The shaft in a robot's wrist head runs in two 6003 bearings, 17 × 35 × 10 mm, in one bore. Something must stop the front one from coming out. Its outer ring ends flush with a machined face, which is our datum.

That face is the floor of a recess 56 mm across. It has three M3 threads, 7 mm deep, evenly spaced on a 45 mm circle round the shaft. A gear turning at up to 6,000 rpm begins 7 mm in front of the face, so part and screw heads together have to stay well below that. The bearing's inner ring is 22.8 mm across and turns; don't touch it. The mitre gear behind pushes the shaft forward with up to 20 N when the brake closes. The fast gear in front is the wave generator of a strain-wave gear; it sits on the same shaft, and pulls it forward with up to 60 N when the tool speeds up. Everything runs in grease. One per robot, 1,200 a year.

With the bearing flush with the face, a flat ring holds it. It is cut by laser from 2 mm DC01 sheet, tumbled so that no burr gets into the grease, and zinc-plated.

The 30 mm bore covers the outer ring by 2.5 mm all round and stays 3.6 mm clear of the turning inner ring. The outside is 54 mm, 1 mm inside the recess. Three 3.4 mm holes sit on the 45 mm circle.

Two millimetres of sheet and a 3 mm screw head reach 5 mm from the face, which leaves 2 mm to the gear. Both gears together push with 80 N at most. That is about 27 N at each screw, 6 mm from where the ring bears. On a 10 mm width of sheet that bends it with 27 × 6.25 ÷ 6.7 = 25 MPa, so it stays flat.

CAD program (CadQuery, mm):

```python
"""Bearing retainer."""

import cadquery as cq

CLEARANCE = {3: 3.4, 4: 4.5, 5: 5.5, 6: 6.6, 8: 9.0, 10: 11.0, 16: 18.0}

bore, outside, length = 30, 54, 2
pcd = 45
screw = 3

result = (
    cq.Workplane("XY")
    .circle(outside / 2)
    .circle(bore / 2)
    .extrude(length)
    .cut(
        cq.Workplane("XY")
        .polarArray(pcd / 2, 90, 360, 3)
        .circle(CLEARANCE[screw] / 2)
        .extrude(length)
    )
)
```
